- Shuts one end of a squeegee's suction channel, so that air enters under the front blade and not at the ends.
- Datum: the floor, with the squeegee resting on its castors.
- Roof: the underside of a steel plate at 66 mm.
- Sides: two steel walls, 35 mm apart, from 66 mm down to 26 mm. Below them two rubber blades, 43 mm apart, run on down to the floor.
- Suction: about 4.5 kPa in use.
- It may brush the floor and pass over joints and grit, but must not scratch or lift the squeegee.
- Water and detergent, 5 to 40 °C. 600 a year, two per machine.

Near the floor the plug has to give way, so it is rubber. EPDM stands up to water and detergent.

Its outline fills the channel: 35 mm wide between the walls, then stepped out to 43 mm between the blades from 26 mm down. It ends at floor level, so it closes the gap without carrying weight.

It is 6 mm thick and glued to the roof. In use the suction pushes on about 2,500 mm² with 0.0045 x 2,500 = 11 N. The glued top edge can't hold that alone. The push acts 35 mm below the roof, and 11 x 35 = 385 N·mm on a section of 35 x 6² / 6 = 210 mm³ gives 1.8 N/mm². Rubber with a modulus of about 4 N/mm² stretches by nearly half at that, so the plug would fold into the channel. Walls and blades don't grip it either, as it is cut to the exact distance between them. Its edges are therefore glued to both steel walls too, over their full 40 mm. Then only the lowest 26 mm hang free; they take 0.0045 x 43 x 26 = 5 N and lean in by about 4 mm. Whether the foot stays upright enough to seal is to be tested.

The shape is flat, so a steel-rule die cuts it from sheet. A mould would not pay for 600 small plugs a year.

CAD program (CadQuery, mm):

```python
"""End plug."""

import cadquery as cq

SWEEP_TOP = 70
SWEEP_MOUTH = 624.5

# glued to the roof, and to both steel walls down to 26
result = (
    cq.Workplane("YZ", origin=(-3, SWEEP_MOUTH, 0))
    .polyline([
        (21.5, 0), (21.5, 26), (17.5, 26), (17.5, SWEEP_TOP - 4),
        (-17.5, SWEEP_TOP - 4), (-17.5, 26), (-21.5, 26), (-21.5, 0),
    ])
    .close()
    .extrude(6)
)
```
